A palm-sized toy car rests its nose on this small wheel. It turns freely on a fixed steel pin, 1.5 mm across, whose centre is 6.25 mm above the floor. The fork's cheeks stand 3.56 mm apart at the pin and cover a radius of 3 mm round the pin, and the fork's roof is 6.6 mm above the pin's centre. The wheel carries 0.2 N at up to 0.9 m/s on hard floors, gets dragged sideways in every turn, and meets dust and cat hair. Yearly need: 200,000.

The pin's height sets the diameter at 12.5 mm, which leaves 0.35 mm under the fork's roof. At 0.9 m/s the wheel turns at about 1,400 rpm. The bore then slides at 0.11 m/s under 0.2 / (1.5 × 3) = 0.04 MPa, which acetal takes on plain steel without a bush. It is injection moulded.

The width is 3 mm, so each side has 0.28 mm to the cheek. The bore is 1.66 mm. Both tread edges are rounded by 1.45 mm, which leaves almost no flat: in a turn the wheel slides over the floor instead of catching an edge.

A groove 0.7 mm deep in each face thins the section to 1.6 mm and leaves a raised hub to run against the cheek. The gate sits in that hub, in a dimple 0.5 mm deep, so that its stub can't rub.

The model, in build123d:

```python
"""Roller."""

import math
from build123d import *

least_draft = 0.6
dimple_d, dimple_depth = 1.3, 0.5       # sinks a gate's vestige under a face that runs
roller_r = 6.25
roller_w = 3
roller_pin_d = 1.5
roller_gate_r = 1.8             # behind the fork's cheek
BASE = (Align.CENTER, Align.CENTER, Align.MIN)
CUT = Mode.SUBTRACT


def rod(root, tip, d, taper=0, mode=Mode.ADD):
    """A boss, pin or hole from root to tip; it is d across at the tip and widens toward the root."""
    way = Vector(tip) - Vector(root)
    with Locations(Plane(origin=root, z_dir=way)):
        if taper:
            Cone(d / 2 + way.length * math.tan(math.radians(taper)), d / 2, way.length, align=BASE, mode=mode)
        else:
            Cylinder(d / 2, way.length, align=BASE, mode=mode)


def post(x, y, root, tip, d, taper=least_draft, mode=Mode.ADD):
    rod((x, y, root), (x, y, tip), d, taper, mode)


def dimple(r, face):
    """The pocket for a pin gate, in a face that looks along +z."""
    post(r, 0, face, face - dimple_depth, dimple_d, 10, CUT)


def turned(points, mode=Mode.ADD):
    """A profile of (radius, z) revolved about z."""
    with BuildSketch(Plane.XZ) as profile:
        Polygon(*points, align=None)
    revolve(profile.sketch, Axis.Z, mode=mode)


with BuildPart() as roller:
    Cylinder(roller_r, roller_w)
    fillet(roller.edges().filter_by(GeomType.CIRCLE), 1.45)
    for side in (-1, 1):
        turned([(r, side * z) for r, z in ((2.8, roller_w / 2), (3.1, 0.8), (4, 0.8), (4.4, roller_w / 2))], CUT)
    Hole(roller_pin_d / 2 + 0.08)
    dimple(roller_gate_r, roller_w / 2)

result = roller.part
```
